When a trailer jack is fully out, its nut assembly runs onto a spring stack at the screw's lower end. This part backs that stack.

- The screw's tail is 14.98 mm in diameter and 29 mm long, measured down from the end of the thread.
- Washer and springs fill the first 10.2 mm. The last spring presses on this part with its inner edge, 16.3 mm in diameter.
- An 8 x 30 mm spring pin crosses the tail 18.2 mm below the thread.
- Up to 14 kN, straight down.
- A tube of 37 mm bore slides up round this part from below and may sit 2.2 mm off centre.
- Greased, inside the leg; 30,000 a year.

The spring's edge is only 16.3 mm across, so the bore must stay close to the tail: 15.2 mm, 0.2 mm over it. The outside is 32 mm, which covers the 30 mm pin and still passes the 37 mm tube when that sits off centre. A 2 mm chamfer on the lower outer edge leads the tube over it.

The pin hole lies at mid-height of a 16 mm length, with 4 mm of metal above and below. In the collar the pin bears on about 15 mm in all, so the pressure is 14,000 / (8 × 15) = 117 MPa. C45 carries that without hardening. The collar ends 2.8 mm short of the tail's end.

It is a plain turned ring, bored and faced from bar, then cross drilled at 8 mm.

The model, in FreeCAD:

```python
"""Stop collar. Pinned on the screw's tail; it backs the spring stack, and its chamfer leads the 37 mm tube over it.

z = 0 is its lower face, 26.2 mm below the end of the thread; z points up, toward the springs.
"""

import FreeCAD as App
import Part
from FreeCAD import Vector

CROSS_PIN_D = 8
COLLAR_D = 32
COLLAR_H = 16
COLLAR_BORE = 15.2
CHAMFER = 2

chamfered_end = Part.makeCone(COLLAR_D / 2 - CHAMFER, COLLAR_D / 2, CHAMFER)
body = Part.makeCylinder(COLLAR_D / 2, COLLAR_H - CHAMFER, Vector(0, 0, CHAMFER))
bore = Part.makeCylinder(COLLAR_BORE / 2, COLLAR_H + 2, Vector(0, 0, -1))
collar = body.fuse(chamfered_end).cut(bore)

cross_hole = Part.makeCylinder(
    CROSS_PIN_D / 2, 100, Vector(-50, 0, COLLAR_H / 2), Vector(1, 0, 0)
)

result = collar.cut(cross_hole).removeSplitter()
Part.show(result)
```
